- Supports a 47 mm filter disc, 0.1–1 thick, in a vacuum funnel; drains it and passes pump air. Forceps change the disc. Datum z = 0: disc's underside; mm.
- Screen: Ø40.6, 3 deep at the rim, ribs to −5.8 at Ø8.6; 130 N.
- Cup: Ø47 spigot, pressed on with 46 N; collar Ø57.4 inside, Ø75 outside, down to −3.45; self-centres from 3.5 off.
- Two magnets: R31.5–34.5, z −5.3 to −13.8; ends 11.8 apart at +Y, 2.7 opposite.
- Closure: Ø72.2, z −14 to −15.5; ramp 7.8 wide, y 14.7–28.5, to −12.9. Gasket lip: Ø28, to −12.4, Ø23 air bore.
- Hose barb: along +Y at z −9; M7×1 at y 29–43, 7×1.5 O-ring on Ø7.2, Ø9.4 journal to y 47.5; or Ø10.4 plug.
- Stopper: z −20.5 to −45.5, bore Ø9.7–8.3. Drip 35 lower.
- 50 N sideways at outlet and 21 beyond port.
- Water, brushing, 121 °C autoclave; no wetted metal; 5,000 yearly.

The outlet's 50 N knock and the 121 °C autoclave point to injection-moulded PPSU, which yields at about 70 MPa.

- **Stem:** it ends 43.5 mm below the stopper, 39 mm on the drip bevel's short side. Stress at the stopper's lower end is 50 × 43.5 / 54 mm³ = 40 MPa. Above, it widens faster and six gussets tie it to the floor.
- **Seat:** a 47.4 mm guide centres the disc round a 41 mm well. The 55° cone outside leads the collar in. Two openings, sunk 0.7 mm, let forceps reach 1 mm under the disc.
- **Floor:** it falls 3 mm to the drain and carries the screen's ribs.
- **Air:** a 29.4 mm hub clears the gasket's lip. An 8 mm channel leads to the port's thread, which passes between the magnets. The closure seals the magnets from below.
- **Port:** a plain 9.6 mm socket takes part of a knock off the thread, which is tapped after moulding.

The part in FreeCAD (millimetres):

```python
"""Base. Here z = 0 is the deck, 4 mm below the disc's underside, the brief's datum."""

import FreeCAD as App
import Part
from FreeCAD import Vector
from math import radians, sin, tan

DRAFT = 0.2  # a side, over the depth of a pocket or collar
RIB, RIB_DRAFT = 1.2, 0.6  # draft in degrees
PLAY = 0.1
LEAD_IN = 0.5
ROOT = 0.4  # fillet in inside corners
MEMBRANE_R = 23.5
OPEN_R, SEAT_R, SEAT_H, SEAT_T = 20.5, 23.7, 4, 2.4
GUIDE_R, GUIDE_H, GUIDE_LEAD_IN = 25.2, 1.4, 0.8
FORCEPS_W, FORCEPS_DEPTH, FORCEPS_REACH = 10, 0.7, 1
CONE_R = 29
MAGNET_R = 34.5
MAGNET_H = 8.5
MAGNET_BORE_R = 31.5
MAGNET_BED = 0.5
MAGNET_END_PLAY = 0.2
POCKET_R, POCKET_IN_R = MAGNET_R + MAGNET_BED, MAGNET_BORE_R - MAGNET_BED
BASE_CLOSURE_T = 1.5
WELD_W = 0.5
WELD_LEDGE = 1.2
CLOSURE_R, CLOSURE_IN_R = POCKET_R + WELD_LEDGE, POCKET_IN_R - WELD_LEDGE
DECK_Z, BASE_R, BASE_H, DECK_EDGE = 85, 37.8, 15, 0.6
FEET, NOTCH_H, NOTCH_TOP_W, NOTCH_W, NOTCH_CORNER = 3, 3.5, 21, 29, 3
BASE_WALL, DECK_T, WELL_DEPTH, FLOOR_FALL = 2, 1.3, 3, 3
HUB_R, HUB_WALL, BASE_RIBS, BASE_RIB, GUSSET_R, GUSSET_DEPTH = 14.7, 1.4, 6, 1.3, 7.5, 8
POCKET_DEPTH = DECK_T + MAGNET_H + MAGNET_END_PLAY
STEM_TIP_R, STEM_TAPER, STEM_WALL, STEM_BEVEL = 3.8, 0.7, 1.6, 30
STEM_SWELL = 1  # further degrees of taper from the stopper's end upward
GASKET_T = 1.5
PILOT_H = 3.5
THREAD_D = 7
THREAD_L = 14
TAP_DEPTH = 18
PORT_FACE_Y, SIDE_DEPTH, SIDE_BOSS_R, CHANNEL_W = 47.5, 5, 6.5, 8
SOCKET_R, SOCKET_DEPTH, SOCKET_WALL = 4.8, 4.5, 1.5
HEX_Z = THREAD_L + SOCKET_DEPTH
STOPPER_H = 25
CLOSURE_Z = DECK_Z - POCKET_DEPTH - BASE_CLOSURE_T
PILOT_Z = CLOSURE_Z - GASKET_T - PILOT_H
STOPPER_Z = PILOT_Z - STOPPER_H
BARB_Y = PORT_FACE_Y - HEX_Z


def profile(*corners):
    """A face on XZ through corners (r, z) or (r, z, fillet radius)."""
    points = [Vector(c[0], 0, c[1]) for c in corners]
    turns = []
    for i, corner in enumerate(corners):
        p = points[i]
        if len(corner) == 2:
            turns.append([p])
            continue
        radius = corner[2]
        back = (points[i - 1] - p).normalize()
        ahead = (points[(i + 1) % len(points)] - p).normalize()
        half = back.getAngle(ahead) / 2
        reach = radius / tan(half)
        middle = (back + ahead).normalize() * (radius / sin(half) - radius)
        turns.append([p + back * reach, p + middle, p + ahead * reach])
    edges = []
    for i, turn in enumerate(turns):
        if len(turn) == 3:
            edges.append(Part.Arc(*turn).toShape())
        edges.append(Part.LineSegment(turn[-1], turns[(i + 1) % len(turns)][0]).toShape())
    return Part.Face(Part.Wire(edges))


def revolved(*corners):
    """The solid that a profile sweeps round Z."""
    return profile(*corners).revolve(Vector(0, 0, 0), Vector(0, 0, 1), 360)


def drafted_box(x1, y1, x2, y2, z, height, draft):
    """A box that stands on z, its sides leaning out by draft degrees."""
    sections = []
    for d, level in ((0, z), (height * tan(radians(draft)), z + height)):
        sections.append(Part.makePolygon([
            Vector(x1 - d, y1 - d, level), Vector(x2 + d, y1 - d, level),
            Vector(x2 + d, y2 + d, level), Vector(x1 - d, y2 + d, level),
            Vector(x1 - d, y1 - d, level)]))
    return Part.makeLoft(sections, True, True)


def stem_r(z):
    """Outside radius of the stem, z above its tip."""
    return STEM_TIP_R + z * tan(radians(STEM_TAPER)) + max(z - STOPPER_Z, 0) * tan(radians(STEM_SWELL))


WELL_Z = SEAT_H - WELL_DEPTH
DRAIN_Z = WELL_Z - FLOOR_FALL
DRAIN_R = STEM_TIP_R - STEM_WALL + (DECK_Z + DRAIN_Z) * tan(radians(STEM_TAPER))
CHANNEL_END_Y = BARB_Y - ROOT
MID_WALL = [(CONE_R - DECK_EDGE, -DECK_EDGE), (GUIDE_R, SEAT_H - 1), (OPEN_R + 1, SEAT_H - 1), (OPEN_R + 1, WELL_Z - 1), (DRAIN_R + 1, DRAIN_Z - 1)]


def side_port(cored_d=None):
    """Socket and tapped hole, along +Y in the base; with cored_d, the plain hole that the mould leaves."""
    end = -SOCKET_DEPTH - TAP_DEPTH
    r, draft = (cored_d / 2, DRAFT) if cored_d else (THREAD_D / 2, 0)
    port = revolved((0, end), (r - draft, end), (r, -SOCKET_DEPTH), (SOCKET_R - PLAY / 2, -SOCKET_DEPTH),
                    (SOCKET_R, -2 * ROOT), (SOCKET_R + ROOT, 0), (0, 0))
    port.Placement = App.Placement(Vector(0, PORT_FACE_Y, -SIDE_DEPTH), App.Rotation(Vector(1, 0, 0), -90))
    return port


cored_d = None

inner_r, well_r, under_seat = POCKET_IN_R - BASE_WALL + DRAFT, OPEN_R + BASE_WALL, SEAT_H - SEAT_T
root, toe = DRAIN_Z - BASE_WALL + DRAFT, PILOT_Z - DECK_Z

# Ribs brace the floor, clear the gasket's lip and run out along the stem as gussets
rib = drafted_box(DRAIN_R, -BASE_RIB / 2, OPEN_R, BASE_RIB / 2, toe, WELL_Z - toe, RIB_DRAFT)
ribs = [rib.rotated(Vector(0, 0, 0), Vector(0, 0, 1), k * 360 / BASE_RIBS) for k in range(BASE_RIBS)]
base = ribs[0].multiFuse(ribs[1:])
base = base.cut(revolved(
    (stem_r(PILOT_Z) - PLAY, toe), (GUSSET_R, -GUSSET_DEPTH, 6), (HUB_R + LEAD_IN, -GUSSET_DEPTH), (HUB_R + LEAD_IN, -POCKET_DEPTH),
    (well_r, -POCKET_DEPTH), (well_r, toe - 1)))

# Hub wall, and the air channel that runs straight from it to the port's boss
hub_h = POCKET_DEPTH + SEAT_H
lean = hub_h * tan(radians(RIB_DRAFT))
bottom = Vector(0, 0, -POCKET_DEPTH)
hub = Part.makeCone(HUB_R + HUB_WALL, HUB_R + HUB_WALL + lean, hub_h, bottom)
hub = hub.fuse(drafted_box(-CHANNEL_W / 2 - RIB, 0, CHANNEL_W / 2 + RIB, BASE_R, -POCKET_DEPTH, hub_h, RIB_DRAFT))
hub = hub.cut(Part.makeCone(HUB_R, HUB_R - lean, hub_h, bottom))
hub = hub.cut(drafted_box(-CHANNEL_W / 2, 0, CHANNEL_W / 2, CHANNEL_END_Y, -POCKET_DEPTH, hub_h, -RIB_DRAFT))
# Magnet stop
stop = drafted_box(-BASE_RIB / 2, -CLOSURE_R, BASE_RIB / 2, -CLOSURE_IN_R, -POCKET_DEPTH, hub_h, RIB_DRAFT)
base = base.multiFuse([hub, stop]).removeSplitter()
base = base.common(revolved(*MID_WALL, (DRAIN_R + 1, toe), (POCKET_R + WELD_W, toe), (POCKET_R + WELD_W, -DECK_EDGE)))

# Stem, floor, seat, membrane guide, centring cone, deck and magnet pocket
cup = revolved(
    (STEM_TIP_R - STEM_WALL, -DECK_Z), (DRAIN_R, DRAIN_Z, 1.5), (OPEN_R, WELL_Z), (OPEN_R, SEAT_H), (SEAT_R, SEAT_H),
    (SEAT_R, SEAT_H + GUIDE_H - GUIDE_LEAD_IN), (SEAT_R + GUIDE_LEAD_IN, SEAT_H + GUIDE_H), (GUIDE_R, SEAT_H + GUIDE_H, ROOT),
    (CONE_R, 0, ROOT), (BASE_R, 0, DECK_EDGE), (BASE_R - DRAFT, -BASE_H), (CLOSURE_R + PLAY, -BASE_H), (CLOSURE_R, -POCKET_DEPTH),
    (POCKET_R + PLAY, -POCKET_DEPTH), (POCKET_R, -DECK_T, ROOT), (POCKET_IN_R, -DECK_T, ROOT), (POCKET_IN_R - PLAY, -POCKET_DEPTH),
    (inner_r + DRAFT, -POCKET_DEPTH), (inner_r, -SEAT_H, 2), (GUIDE_R, under_seat, 1), (well_r, under_seat, 0.5),
    (well_r - DRAFT, WELL_Z - BASE_WALL, 1), (stem_r(DECK_Z + root), root, 1.5),
    (stem_r(STOPPER_Z), STOPPER_Z - DECK_Z), (STEM_TIP_R, -DECK_Z))
base = cup.fuse(base).removeSplitter()

# Two forceps openings, sunk in under the membrane's rim
forceps_z = SEAT_H - FORCEPS_DEPTH
openings = Part.makeBox(2 * CONE_R, FORCEPS_W, SEAT_H, Vector(-CONE_R, -FORCEPS_W / 2, forceps_z))
openings = openings.cut(Part.makeCylinder(MEMBRANE_R - FORCEPS_REACH, SEAT_H, Vector(0, 0, forceps_z)))
base = base.cut(openings)

# The port's boss runs out flush with the deck; clear of the cup, a crown closes round the socket
boss_h = SIDE_DEPTH + SIDE_BOSS_R
top_x = SIDE_BOSS_R + DRAFT / 2
low_x = top_x - boss_h / tan(radians(89))
boss = profile((-top_x, 0), (top_x, 0), (low_x, -boss_h, SIDE_BOSS_R - 1), (-low_x, -boss_h, SIDE_BOSS_R - 1))
boss = boss.translated(Vector(0, PORT_FACE_Y, 0)).extrude(Vector(0, -(PORT_FACE_Y - CLOSURE_R - DRAFT), 0))
crown_l = SOCKET_DEPTH + SOCKET_WALL
crown = Part.makeCylinder(SIDE_BOSS_R, crown_l, Vector(0, PORT_FACE_Y, -SIDE_DEPTH), Vector(0, -1, 0))
crown = crown.common(Part.makeBox(2 * SIDE_BOSS_R, crown_l, SIDE_BOSS_R, Vector(-SIDE_BOSS_R, PORT_FACE_Y - crown_l, 0)))
base = base.fuse(boss).removeSplitter()
base = base.fuse(crown).removeSplitter()
base = base.cut(side_port(cored_d))

# Notches between the feet
notch = profile((-NOTCH_W / 2, -BASE_H), (NOTCH_W / 2, -BASE_H), (NOTCH_TOP_W / 2, NOTCH_H - BASE_H, NOTCH_CORNER),
                (-NOTCH_TOP_W / 2, NOTCH_H - BASE_H, NOTCH_CORNER))
notch = notch.translated(Vector(0, CONE_R, 0)).extrude(Vector(0, BASE_R, 0))
for k in range(FEET):
    base = base.cut(notch.rotated(Vector(0, 0, 0), Vector(0, 0, 1), k * 360 / FEET))

# Drip bevel
size = 8 * STEM_TIP_R
bevel = Part.makeBox(size, size, size, Vector(-size / 2, -size / 2, -size))
bevel.Placement = App.Placement(Vector(0, STEM_TIP_R, -DECK_Z), App.Rotation(Vector(1, 0, 0), -STEM_BEVEL))
base = base.cut(bevel)

result = base.removeSplitter()
Part.show(result)
```
